This piece closes the rear of a 38 mm square servo motor, holds the shaft's rear bearing and carries the encoder. Depths run rearward from the frame's rear face; angles run anticlockwise from the right, seen from behind, and each set of three is evenly spaced. The frame has a 35.2 mm bore and M3 threads at x ±15.9, y ±15.5. The 17 x 6 mm bearing ends at 3.5 mm, and a clamp plate before it takes three M2 screws (radius 11.1, from 25°). The encoder housing seals at 3.5 mm, with a 31.7 mm bore and three M2.5 screws (13.8, from 80°). The encoder base lies at 5.5 mm, with a 13.04 mm bore, three M2 studs (13.3, from 45°) and a 2.5 mm dowel (13.3, 120°). An 8.5 mm hub turns inside. The bearing pushes 147 N rearward and 48 N sideways, near 100 °C. Joints are watertight; 100,000 a year.

One piece has to line up frame, bearing and encoder, so I die-cast it in A380 and turn the spigot and bearing pocket in one chucking. The spigot is 35.17 mm, 0.03 under the frame's bore, with a groove for a 1 mm O-ring squeezed by a fifth.

The pocket is 5.8 mm deep, so the 6 mm bearing stands 0.2 mm proud and the clamp plate grips it, not the boss. A 14.6 mm relief in the floor lets only the outer ring bear. A cored trough between spigot and boss leaves about 2 mm of wall round the bearing and a 4 mm floor, which gives the studs and housing screws their thread.

Behind, a 31.5 mm platform centres the housing and a 13 mm neck the encoder base. The neck's 10 mm bore clears the hub by 0.75 mm all round. The clamp screws' heads sink 0.4 mm below the platform, so the base lies flat. Sunk corner seats take the four M3 heads.

CAD program (CadQuery, mm):

```python
"""Rear bracket, built about the shaft's axis Z, with +Z to the rear and +Y up.

The frame's rear face, from which the brief's depths run, lies at z = 64.5 (FRAME_END).
"""

import math
import cadquery as cq

SQUARE = 38
CORNER_R = 2.5
BOLT_CIRCLE = 45
LEAD_IN = 0.3
HALF = SQUARE / 2
CORNER = BOLT_CIRCLE / 2 * math.cos(math.radians(45))
FRAME_END = 64.5
RELIEF_R, RELIEF_DRAFT, DIE_DRAFT = 3.6, 3, 1.5
LUG_X, LUG_Y = 15.9, 15.5
REAR_SEAT_D = 35.2
BRACKET_END, CORNER_SEAT_Z = 68, 67.1
SPIGOT_START, SPIGOT_BORE, SPIGOT_GROOVE_Z, SPIGOT_GROOVE_D = 61.2, 31.2, 63, 33.6
REAR_BOSS_D, REAR_BOSS_START, BOSS_LOBE_R, TROUGH_FLOOR = 20.6, 62.2, 2.1, 66
REAR_RELIEF_D, REAR_RELIEF_DEPTH = 14.6, 0.5
PLATFORM_D, PLATFORM_Z = 31.5, 70  # centres the housing, and carries the encoder
NECK_D, NECK_BORE, NECK_END = 13, 10, 72.5  # centres the encoder base
RETAINER_SCREW_R, RETAINER_ANGLE, RETAINER_HEAD_D, RETAINER_HEAD_Z = 11.1, 25, 4.2, 68
HOUSING_SCREW_R, HOUSING_SCREW_ANGLE, POST_R, POST_ANGLE = 13.8, 80, 13.3, 45
DOWEL_ANGLE = 120
DOWEL_HOLE = 2.48
SPIGOT_PLAY = 0.03
GLAND_W = 1.3
REAR_BEARING, REAR_BEARING_Z = (6, 17, 6, 9.3), 62
CLEARANCE = {2: 2.3, 2.5: 2.8, 3: 3.4}


def slope(degrees):
    return math.tan(math.radians(degrees))


def polar(radius, degrees):
    return radius * math.cos(math.radians(degrees)), radius * math.sin(math.radians(degrees))


def three(radius, start):
    return [polar(radius, start + 120 * k) for k in range(3)]


def four(x, y):
    return [(x, y), (-x, y), (-x, -y), (x, -y)]


def across(z):
    return cq.Workplane("XY", origin=(0, 0, z))


LUG_HOLES = four(LUG_X, LUG_Y)
HOUSING_SCREWS = three(HOUSING_SCREW_R, HOUSING_SCREW_ANGLE)
RETAINER_SCREWS, POSTS, DOWEL = three(RETAINER_SCREW_R, RETAINER_ANGLE), three(POST_R, POST_ANGLE), polar(POST_R, DOWEL_ANGLE)


def turned(*points):
    """A closed outline of (radius, z), revolved about Z."""
    return cq.Workplane("XZ").polyline(points).close().revolve(360, (0, 0, 0), (0, 1, 0))


def reliefs(front, rear):
    """The four corner scallops in which screw heads and their key lie."""
    high, root, low = (
        (CORNER + x, CORNER + y) for x, y in (polar(RELIEF_R, angle) for angle in (90, 180, 270 - RELIEF_DRAFT))
    )
    out = HALF + 1
    return (
        across(front)
        .moveTo(*high)
        .threePointArc(root, low)
        .lineTo(out, low[1] - (out - low[0]) * slope(RELIEF_DRAFT))
        .lineTo(out, high[1])
        .close()
        .extrude(rear - front)
        .mirror("YZ", union=True)
        .mirror("XZ", union=True)
    )


def bracket_plate(front, rear):
    """The rear bracket's square plate, drafted from its front face, with a sunk seat for the screw at each corner."""
    outline = cq.Sketch().rect(SQUARE, SQUARE).vertices().fillet(CORNER_R)
    plate = across(front).placeSketch(outline).extrude(rear - front, taper=DIE_DRAFT)
    return plate.cut(reliefs(CORNER_SEAT_Z, rear))


def bracket_trough(start):
    """The cored ring between the rear bracket's spigot and its bearing boss, which has a lobe for each retainer screw."""
    depth = TROUGH_FLOOR - start
    lean, inner, outer = depth * slope(3), REAR_BOSS_D / 2 + 0.3, SPIGOT_BORE / 2 - 0.3
    ring = (
        turned((inner - lean, start), (outer + lean, start), (outer, TROUGH_FLOOR), (inner, TROUGH_FLOOR))
        .faces(">Z")
        .edges()
        .fillet(0.6)
    )
    lobe = cq.Solid.makeCone(BOSS_LOBE_R - lean, BOSS_LOBE_R, depth)
    return ring.cut(across(start).pushPoints(RETAINER_SCREWS).eachpoint(lambda loc: lobe.moved(loc)))


spigot_r, pocket_r, floor = (REAR_SEAT_D - SPIGOT_PLAY) / 2, REAR_BEARING[1] / 2, REAR_BEARING_Z + REAR_BEARING[2]
groove = SPIGOT_GROOVE_Z - GLAND_W / 2, SPIGOT_GROOVE_Z + GLAND_W / 2
lobes = RETAINER_SCREW_R + BOSS_LOBE_R

# spigot with its ring groove in front; the encoder's platform and centring neck behind
bracket = bracket_plate(FRAME_END, BRACKET_END).union(turned(
    (0, SPIGOT_START), (spigot_r - LEAD_IN, SPIGOT_START), (spigot_r, SPIGOT_START + LEAD_IN), (spigot_r, groove[0]),
    (SPIGOT_GROOVE_D / 2, groove[0]), (SPIGOT_GROOVE_D / 2, groove[1]), (spigot_r, groove[1]), (spigot_r, BRACKET_END),
    (PLATFORM_D / 2, BRACKET_END), (PLATFORM_D / 2, PLATFORM_Z - LEAD_IN), (PLATFORM_D / 2 - LEAD_IN, PLATFORM_Z),
    (NECK_D / 2, PLATFORM_Z), (NECK_D / 2, NECK_END - LEAD_IN), (NECK_D / 2 - LEAD_IN, NECK_END), (0, NECK_END)))
bracket = bracket.cut(bracket_trough(SPIGOT_START))

# the boss's face, and the bearing pocket, relieved so that its floor bears on the outer ring only
bracket = bracket.cut(turned(
    (0, SPIGOT_START), (lobes, SPIGOT_START), (lobes, REAR_BOSS_START), (pocket_r + LEAD_IN, REAR_BOSS_START),
    (pocket_r, REAR_BOSS_START + LEAD_IN), (pocket_r, floor), (REAR_RELIEF_D / 2, floor),
    (REAR_RELIEF_D / 2, floor + REAR_RELIEF_DEPTH), (NECK_BORE / 2, floor + REAR_RELIEF_DEPTH),
    (NECK_BORE / 2, NECK_END), (0, NECK_END)))

for places, diameter in ((LUG_HOLES, CLEARANCE[3]), (HOUSING_SCREWS, 2.5), (POSTS, 2), ([DOWEL], DOWEL_HOLE),
                         (RETAINER_SCREWS, CLEARANCE[2])):
    bracket = bracket.cut(
        across(SPIGOT_START).pushPoints(places).circle(diameter / 2).extrude(PLATFORM_Z - SPIGOT_START))
bracket = bracket.cut(
    across(RETAINER_HEAD_Z).pushPoints(RETAINER_SCREWS).circle(RETAINER_HEAD_D / 2).extrude(PLATFORM_Z - RETAINER_HEAD_Z))

result = bracket
```
